Left upright that centres a wafer cassette in a tilting vacuum cradle. In mm: X outward from the middle, Y forward from the tilt axis, Z from the tray it stands on.

- Cassette: 136.5 over its feet, which land at Y 48; 30 N.
- Wafers: radius 100 about X 0, Y 158; keep 3 clear.
- Rail: X 106.3–115.2, 8.5 high; M4 threads at X 111, Y 57.5 and 75.
- Bracket: face X 115.5, front edge Y 122; M5 screws at Y 100, Z 27.5, 108.5, 189.5.
- Dowel: 4 diameter, 6.5 high, X 95, Y 66.5.
- Hood: against Y 37; M4 screws at X 76, Z 184.5 and 200.5. A 75 N hand may push its top, Z 238.
- Sensing pin: along Y at X 64.5, Z 16.5; head 6.8, stem 4. Its 6.4 spring seats at Y 20, its cap at Y 7.

150 a year.

The post must centre the cassette, carry its foot and hold up the hood, all from one piece. It is milled from 6061-T6 and nickel plated, because cassettes slide on it.

Its inner face stands at X 69, giving the feet 0.75 a side. From there a 45° slope runs out to X 120 and guides the cassette inward. The slope passes 103.6 from the wafers' centre, so 3.6 is clear, and 3.1 with the play all to one side.

The foot lands on a ledge 11 wide. Behind it a heel houses the sensing pin: a 7 mm bore to the spring's seat, then a 4.2 guide.

A tab 5.5 thick reaches over the rail for two M4 screws. The outer face takes the bracket's three M5 screws, and a lip covers the bracket's front edge.

The post is 209 high. Its 18 × 43.5 web alone would carry the hand on the hood at 75 × 238 / 2349 = 8 MPa.

The model, in CadQuery:

```python
"""Left post."""

import cadquery as cq

JACK_D = 6.35
CLAMP_D = 9.525
PITCH = {3: 0.5, 4: 0.7, 5: 0.8, 6: 1.0, JACK_D: 0.907, CLAMP_D: 1.588}
CLEAR = {3: 3.4, 4: 4.5, 5: 5.5, 6: 6.6, CLAMP_D: 10.3}
EDGE = 0.5
DOWEL_D = 4
CRADLE_TOP = 133
TRAY_T = 1.5
TRAY_TOP = CRADLE_TOP + TRAY_T
RAIL_X = (106.3, 128.5)
RAIL_H = 8.5
RAIL_PLAY = 0.3
HEADROOM = 3.5
POST_TOP, POST_REAR, POST_FRONT = 340 + HEADROOM, 37, 131.5
POST_X, POST_FLANK_X, POST_LIP_X, POST_CREST_X = (69, 87), 111, 124.5, 120  # 200 mm cassette, 136.5 over its feet
POST_FLANK_Y, POST_COVE_R, POST_LIP_R, POST_CREST_R = (84, 92), 12, 1.5, 4
LEDGE_X, LEDGE_Y = 58, 48
HEEL_REAR, HEEL_TOP = 7, 159.5
TAB_T, TAB_SCREWS = 5.5, [(111, y) for y in (57.5, 75)]
TAB_FILLET = 5  # left by the ball mill
POST_DOWEL, POST_DOWEL_DEPTH = (95, 66.5), 8
BRACKET_X, BRACKET_Y = (115.5, 121.5), (85, 122)
BRACKET_SCREW_Y, BRACKET_SCREW_Z = 100, (162, 243, 324)
SENSE_X = 64.5
SENSE_Z = 151
SENSE_BORE = 7
SENSE_FLOOR_Y = 20
SENSE_STEM_D = 4
SENSE_GUIDE_D = SENSE_STEM_D + 0.2
HOOD_SCREWS = [(x, z) for x in (-76, 76) for z in (319, 335)]
POST_H, POST_KNEE_Y = POST_TOP - TRAY_TOP, POST_FRONT - (POST_CREST_X - POST_X[0])


def outline(*corners):
    """A closed outline; a third number rounds its corner."""
    points = [c[:2] for c in corners]
    sketch = cq.Sketch().polygon(points + points[:1])
    for u, v, radius in (c for c in corners if len(c) == 3):
        sketch = sketch.reset().vertices(cq.selectors.NearestToPointSelector((u, v, 0))).fillet(radius)
    return sketch.reset()


def span(u, v):
    """A rectangle from u[0] to u[1] and from v[0] to v[1]."""
    return cq.Workplane("XY", origin=(u[0], v[0], 0)).rect(u[1] - u[0], v[1] - v[0], centered=False)


def bore(places, d, depth):
    return places.circle(d / 2).extrude(-depth)


def tap_blind(places, size, depth):
    return bore(places, size, depth).union(bore(places, size - PITCH[size], depth + 3 * PITCH[size]))


def make_right_post():
    """Its 45 degree slope centres the cassette, and its ledge takes the cassette's foot. z = 0 on the tray."""
    tab_top = RAIL_H + TAB_T
    profile = outline(
        (LEDGE_X, POST_REAR), (POST_X[1], POST_REAR), (POST_X[1], POST_FLANK_Y[0], POST_COVE_R), (POST_FLANK_X, POST_FLANK_Y[1], POST_CREST_R),
        (BRACKET_X[0], POST_FLANK_Y[1]), (BRACKET_X[0], BRACKET_Y[1]), (POST_LIP_X, BRACKET_Y[1], POST_LIP_R), (POST_LIP_X, POST_FRONT, POST_LIP_R),
        (POST_CREST_X, POST_FRONT, POST_CREST_R), (POST_X[0], POST_KNEE_Y), (POST_X[0], LEDGE_Y), (LEDGE_X, LEDGE_Y))
    post = cq.Workplane("XY").placeSketch(profile).extrude(POST_H).faces(">Z").edges().chamfer(EDGE)
    post = post.union(span((LEDGE_X, POST_X[1]), (HEEL_REAR, POST_REAR)).extrude(HEEL_TOP - TRAY_TOP))

    # tab over the rail's tail
    post = post.union(span((POST_X[1], BRACKET_X[0]), (POST_REAR, POST_FLANK_Y[1])).extrude(tab_top))
    post = post.edges().filter(
        lambda e: abs(e.Center().z - tab_top) < 0.1 and e.Center().y > POST_REAR + 1 and e.Center().x < BRACKET_X[0] - 1
    ).fillet(TAB_FILLET)
    post = post.cut(span((RAIL_X[0] - RAIL_PLAY, POST_LIP_X), (POST_REAR, POST_FRONT)).extrude(RAIL_H))
    post = post.cut(cq.Workplane("XY").pushPoints(TAB_SCREWS).circle(CLEAR[4] / 2).extrude(POST_H))
    post = post.cut(bore(cq.Workplane("YX", origin=(*POST_DOWEL, 0)), DOWEL_D + 0.1, POST_DOWEL_DEPTH))

    bracket_screws = cq.Workplane("YZ", origin=(BRACKET_X[0], 0, 0)).pushPoints(
        [(BRACKET_SCREW_Y, z - TRAY_TOP) for z in BRACKET_SCREW_Z])
    post = post.cut(tap_blind(bracket_screws, 5, 12))
    hood_screws = cq.Workplane("XZ", origin=(0, POST_REAR, 0)).pushPoints(
        [(x, z - TRAY_TOP) for x, z in HOOD_SCREWS if x > 0])
    post = post.cut(tap_blind(hood_screws, 4, 10))

    # sensing pin's bore
    sense = cq.Workplane("ZX", origin=(SENSE_X, LEDGE_Y, SENSE_Z - TRAY_TOP))
    post = post.cut(bore(sense, SENSE_BORE, LEDGE_Y - SENSE_FLOOR_Y))
    return post.cut(bore(sense, SENSE_GUIDE_D, LEDGE_Y - HEEL_REAR))


result = make_right_post().mirror("YZ")
```
